- Turns the spindle of a hand-worked dividing head: 40 turns of a single-start worm give one turn of the spindle.
- Worm: axial module 1.5, pitch diameter 30 mm, right-hand. It crosses at a right angle, 45 mm below the spindle's axis, straight under the tilt axis, which is the datum.
- Spindle: 40 mm seat. A 12 × 8 × 22 mm key, centred 7 mm ahead of the datum, stands 3 mm proud.
- Bearing's inner ring: its rear face is 22 mm ahead, and only its inner 54 mm may be touched. The cage is close outside that.
- Nut: M40 × 1.5, 11 mm behind. It clamps the bearing through the wheel.
- Room: 67 mm bore down to 18 mm ahead; behind that, 92 mm.
- Load: 40 Nm held at rest, or 40 / 0.03 = 1.33 kN at the teeth. Oiled each shift.
- The shop can't grind gear teeth, and its hobber feeds only along the blank.
- 600 a year.

Forty teeth of module 1.5 give the ratio and a pitch diameter of 60 mm, which suits the 45 mm centre distance.

A throat would wrap the teeth round the worm, but this hobber can't feed inward. The wheel is therefore hobbed straight through, with teeth at the worm's lead angle of atan(1.5/30) = 2.9°. They touch the worm on a small patch. The pressure there is estimated at up to 2,100 MPa at 40 Nm, still to be tested. That would dent bronze, so the wheel is 42CrMo4, nitrided. It distorts little, so the teeth need no grinding. Without a throat, the wheel also needs no exact setting along the spindle.

The 55 mm hub lies just under the tooth roots, at 56.2 mm, so the hob passes over it. The first 4 mm are stepped down to 52 mm to clear the bearing's cage. The hub is 33 mm long and carries the nut's clamping force to the bearing. The keyway is 3.3 mm deep, which leaves 0.3 mm over the key.

The part in CadQuery (millimetres):

```python
"""Worm wheel."""

from math import acos, atan, cos, degrees, pi, radians, sin, tan
import cadquery as cq


def polar(r, angle):
    return r * cos(radians(angle)), r * sin(radians(angle))


BEARING_REAR = -22
ABUTMENT_D, ABUTMENT_END = 52, BEARING_REAR + 4  # the wheel's hub bears on the cone and clears its cage
SEAT_D = 40
WHEEL_REAR = 11
KEY_W = 12
KEY_HUB = 3.3
WORM_M = 1.5
WHEEL_TEETH = 40
WHEEL_W = 16
WORM_PD = 30
WHEEL_PLAY = 0.08
WHEEL_OD, WHEEL_HUB, LEAD_ANGLE = WORM_M * (WHEEL_TEETH + 2), 55, atan(WORM_M / WORM_PD)  # the hob clears the hub
WHEEL_SHIFT = WHEEL_TEETH / 2 * (1 - 1 / cos(LEAD_ANGLE))


def tooth_gap(module, teeth, backlash, shift=0, dedendum=1.25):
    """The gap between two 20-degree involute teeth, on the x axis, with its root below the base circle."""
    pitch, pressure = module * teeth / 2, radians(20)
    base, root, tip = pitch * cos(pressure), pitch + (shift - dedendum) * module, pitch + (shift + 1.4) * module

    def flank(r):
        roll = acos(min(1, base / r))
        half = (pi / 2 - 2 * shift * tan(pressure)) / teeth + backlash / 2 / pitch
        return polar(r, degrees(half + tan(roll) - roll - tan(pressure) + pressure))

    upper = [flank(base + (tip - base) * k / 5) for k in range(6)]
    lower = [(x, -y) for x, y in reversed(upper)]
    x, y = flank(root)
    return (
        cq.Workplane("XY")
        .moveTo(x, y)
        .lineTo(*upper[0])
        .spline(upper[1:], includeCurrent=True)
        .lineTo(*lower[0])
        .spline(lower[1:], includeCurrent=True)
        .lineTo(x, -y)
        .close()
        .val()
    )


def wheel_blank():
    abutment = (
        cq.Workplane("XY", origin=(0, 0, BEARING_REAR))
        .circle(ABUTMENT_D / 2)
        .extrude(ABUTMENT_END - BEARING_REAR)
        .faces("<Z").edges().chamfer(0.5)
    )
    hub = (
        cq.Workplane("XY", origin=(0, 0, ABUTMENT_END))
        .circle(WHEEL_HUB / 2)
        .extrude(WHEEL_REAR - ABUTMENT_END)
        .faces("<Z or >Z").edges().chamfer(0.5)
    )
    rim = (
        cq.Workplane("XY")
        .circle(WHEEL_OD / 2)
        .extrude(WHEEL_W / 2, both=True)
        .faces("<Z or >Z").edges().chamfer(0.5)
    )
    return (
        hub.union(abutment)
        .union(rim)
        .faces("<Z").workplane().hole(SEAT_D)
        .faces("<Z").edges(cq.selectors.RadiusNthSelector(0)).chamfer(1)
    )


section = tooth_gap(WORM_M / cos(LEAD_ANGLE), WHEEL_TEETH, WHEEL_PLAY, WHEEL_SHIFT)
twist = degrees(2 * tan(LEAD_ANGLE) / WORM_M / WHEEL_TEETH)  # for each mm of the face
# Worm and wheel bear on a small patch that would dent bronze, so both are nitrided steel, and run oiled
# hobbed straight through at the worm's lead angle, with no throat
gap = cq.Solid.makeLoft(
    [section.moved(cq.Location((0, 0, z), (0, 0, 1), twist * z)) for z in (-WHEEL_REAR, 0, WHEEL_REAR)]
)
gaps = (
    cq.Workplane("XY")
    .polarArray(0, 180 / WHEEL_TEETH, 360, WHEEL_TEETH)
    .eachpoint(lambda loc: gap.moved(loc))
)
keyway = cq.Workplane("XY").box(SEAT_D / 2 + KEY_HUB, KEY_W, -2 * BEARING_REAR, centered=(False, True, True))

result = wheel_blank().cut(gaps).cut(keyway)
```
